- Covers the place where a motor's power lead comes out, turns the lead along the motor and holds it against pull, push and twist.
- Datum: on the motor's flat side, midway between two M3 threads at y = ±12.5; x toward the lead's exit, z outward.
- Four 1.8 mm cores rise from the flat at x = 0, y = ±2 and ±6, and bend into the lead.
- Lead: 6.5 mm thick, axis at z = 7.6. It carries a hexagonal ferrule, 8 mm across flats, from x = 11.6 to 15.6.
- Rubber seal: a plate 18.8 mm wide and 2 mm thick, to be pressed to 1.6 mm, with a 9.8 mm bush round the lead from x = 15.6 to 20.6.
- Screws: M3 × 12, with 6.5 mm of thread in the flat.
- Room: up to z = 20; another outlet starts at x = −4.5.
- IP55; 20,000 a year.

The cap's inside does most of the work, and moulding gives that shape in one shot. I choose PBT-GF30 V0, with 1.6 mm walls.

Two feet beside the seal stand on the motor and are 1.6 mm high. They set the seal's squeeze, however hard the screws are turned. The screw seats lie 7.5 mm above the flat, which puts 4.5 mm of thread in use.

A room 15 mm wide lets the cores bend over. Next comes a pocket 8.1 mm across flats for the ferrule: its flats stop twist, and the rib behind it takes a push. Then an arch of 9.2 mm squeezes the 9.8 mm bush onto the lead. A lip at the exit, 6.8 mm wide, keeps bush and ferrule in when the lead is pulled.

The cap is 26 × 31 mm, and its roof slopes down to the sides and the rear. Its top is at z = 14.1.

The model, in CadQuery:

```python
"""Power cap. The origin lies at x = -3.8, z = 1.6 from the brief's datum, on top of the pressed seal; the axes point the same ways."""

import math
import cadquery as cq

M3_HOLE = 3.4
LEAD_SLOT = (5, 18)  # in the motor's flat, under the seal; the cores rise from it
GROMMET_SQUEEZE = 0.4
OUTLET_SEAT = 7.5  # from the motor's face to the screws' heads
SEAL_GAP = 1.6
SEAL_W = LEAD_SLOT[1] + GROMMET_SQUEEZE + 0.4
POWER_CAP_L, POWER_CAP_W, POWER_CAP_H, POWER_CAP_EAVES = 26, 31, 12.5, 8.5
POWER_CAP_WALL = 1.6
POWER_CAP_SCREW, POWER_SCREWS = 3.8, 25
POWER_ROOM_W = 15  # for the bend of the cores
POWER_LEAD_D = 6.5
POWER_LEAD_Z = 6
POWER_BUSH_D, POWER_BUSH_L, POWER_BUSH_SQUEEZE = 9.8, 5, 0.6
POWER_BUSH_X = POWER_CAP_L - POWER_CAP_WALL - POWER_BUSH_L
FERRULE_T, FERRULE_L, FERRULE_PLAY = 0.75, 4, 0.1  # crimped to a hexagon on the lead, against pull, push and twist
POWER_FERRULE_X = POWER_BUSH_X - FERRULE_L
POWER_HOLES = [(POWER_CAP_SCREW, side * POWER_SCREWS / 2) for side in (1, -1)]


def drafted(points, height, angle):
    """The rounded outline raised from z = 0, its walls leaning in by the draft angle."""
    outline = cq.Sketch().polygon([*points, points[0]]).vertices().fillet(0.8)
    return cq.Workplane("XY").placeSketch(outline).extrude(height, taper=angle)


def lead_arch(diameter, start, length):
    """The arch round the power lead, standing on z = 0 at that x."""
    return (
        cq.Workplane("YZ", origin=(start, 0, 0))
        .moveTo(-diameter / 2 - 0.2, 0)
        .lineTo(diameter / 2 + 0.2, 0)
        .lineTo(diameter / 2, POWER_LEAD_Z)
        .threePointArc((0, POWER_LEAD_Z + diameter / 2), (-diameter / 2, POWER_LEAD_Z))
        .close()
        .extrude(length)
    )


def power_cap_roof(drop):
    """All that lies under the cap's sloped roof, lowered by drop."""
    top, eaves, half = POWER_CAP_H - drop, POWER_CAP_EAVES - drop, POWER_CAP_W / 2
    slope = (
        cq.Workplane("XZ")
        .polyline([(0, eaves), (7, top), (0, top)])
        .close()
        .extrude(POWER_CAP_W, both=True)
    )
    return (
        cq.Workplane("YZ")
        .polyline([(-half, 0), (half, 0), (half, eaves), (5, top), (-5, top), (-half, eaves)])
        .close()
        .extrude(POWER_CAP_L)
        .cut(slope)
    )


def power_cap_room():
    wall, flat = POWER_CAP_WALL, POWER_LEAD_D / 2 + FERRULE_T + FERRULE_PLAY / 2
    rib, corner = POWER_FERRULE_X - FERRULE_PLAY - wall, flat / math.cos(math.pi / 6)

    # the cores' room, and a pocket that cores out each side
    x0, x1, x2 = 2 * POWER_CAP_SCREW + 1, rib + wall, POWER_CAP_L - wall
    y0, y1, y2 = POWER_BUSH_D / 2 + wall, POWER_ROOM_W / 2 + wall, POWER_CAP_W / 2 - wall
    side = drafted([(x0, y1), (x1, y1), (x1, y0), (x2, y0), (x2, y2), (x0, y2)], POWER_CAP_H, 1.5)
    half = POWER_ROOM_W / 2
    cores = drafted([(wall, -half), (rib, -half), (rib, half), (wall, half)], POWER_CAP_H, 1.5)
    room = side.mirror("XZ", union=True).union(cores).intersect(power_cap_roof(wall))

    # holds the ferrule by its flats; the rib behind it takes a push
    ferrule = (
        cq.Workplane("YZ", origin=(rib + wall, 0, 0))
        .polyline([
            (-flat - 0.1, 0),
            (flat + 0.1, 0),
            (flat, POWER_LEAD_Z + corner / 2),
            (0, POWER_LEAD_Z + corner),
            (-flat, POWER_LEAD_Z + corner / 2),
        ])
        .close()
        .extrude(FERRULE_L + FERRULE_PLAY)
    )
    room = (
        room.union(ferrule)
        .union(lead_arch(POWER_BUSH_D - POWER_BUSH_SQUEEZE, POWER_BUSH_X, POWER_BUSH_L))
        .union(lead_arch(POWER_LEAD_D + 0.3, rib - 1, POWER_CAP_L))  # the lip keeps bush and ferrule in
    )
    for x, y in POWER_HOLES:
        room = room.union(
            cq.Workplane(obj=cq.Solid.makeCone(M3_HOLE / 2 + 0.15, M3_HOLE / 2, OUTLET_SEAT, pnt=cq.Vector(x, y, -SEAL_GAP)))
        )
    return room


plan = cq.Sketch().rect(POWER_CAP_L, POWER_CAP_W).vertices().fillet(2)
cap = (
    cq.Workplane("XY", origin=(POWER_CAP_L / 2, 0, 0))
    .placeSketch(plan)
    .extrude(POWER_CAP_H, taper=1.5)
    .intersect(power_cap_roof(0))
)

# the feet, which the screws clamp to the motor's flat
feet = (
    cq.Workplane("XY", origin=(0, 0, -SEAL_GAP))
    .box(2 * POWER_CAP_SCREW, POWER_CAP_W, SEAL_GAP, centered=(False, True, False))
    .edges("|Z and <X")
    .fillet(2)
    .cut(cq.Workplane("XY").box(POWER_CAP_L, SEAL_W + 0.3, 4 * SEAL_GAP))
)

# screw seats
seat = (
    cq.Sketch()
    .push([(x - 3, y + math.copysign(3, y)) for x, y in POWER_HOLES])
    .rect(12.4, 12.4)
    .reset()
    .vertices()
    .fillet(3.2)
)
seats = (
    cq.Workplane("XY", origin=(0, 0, POWER_CAP_H))
    .workplane(invert=True)
    .placeSketch(seat)
    .extrude(POWER_CAP_H + SEAL_GAP - OUTLET_SEAT, taper=2)
)

result = cap.union(feet).cut(seats).cut(power_cap_room())
```
